- Two of these hold a complete gripper to the carrier of a subsea wrist. Drawing them out sideways must free the gripper as a unit.
- Stack, from the middle outward on each side: carrier block to 31.5 mm, side plate 4.76 mm, cover 3.04 mm, lock nut 9.2 mm.
- The studs cross the block 31.5 mm above and below the roll axis. The block ends 41 mm from the axis, and a 40 mm well is bored on it. A trough for the jaws' tails, with flanks of 45 degrees, also crosses the block between the studs; level with them, each flank is 21.5 mm from the axis.
- Worst load: 6.9 kN of ram push in a stalled cut, pulling the gripper off forward, shared by both studs at both side plates.
- Seawater; removed on deck for service. The block is anodised aluminium.
- Needed: 120 a year.

Because the stud must pull out sideways, it can have no shoulder between the side plates. A head at one end would still let it out towards that side; with a nut at each end it comes out to either side. It is a plain 8 mm rod of bright-drawn 316 with a nut at each end, sliding in a reamed hole through the block. It goes in with barrier compound, as corrosion of the aluminium would otherwise seize it there.

The push is shared by four shear planes, 1.7 kN each. Even on the 36.6 mm² stress area of an M8 thread that is 47 MPa, so 8 mm is ample. It also leaves 5.5 mm of carrier outside the hole, and 3.1 mm at the thinnest place, towards the trough's flank.

The stack with both nuts measures 63 + 2 × 17 = 97 mm. At 101 mm the stud shows 2 mm beyond each nut, so the locking inserts are fully engaged. The ends have 0.8 mm chamfers, which start the nuts and guide the stud through plates and block.

The model, in CadQuery:

```python
"""Clamp stud."""

import cadquery as cq

BLOCK_W = 63
STUD_END = 19
CLAMP_STUD_D = 8

STUD_L = BLOCK_W + 2 * STUD_END
LEAD = 0.8  # lead-in chamfer

result = (
    cq.Workplane("XY", origin=(0, 0, -STUD_L / 2))
    .circle(CLAMP_STUD_D / 2)
    .extrude(STUD_L)
    .faces("<Z or >Z")
    .edges()
    .chamfer(LEAD)
)
```
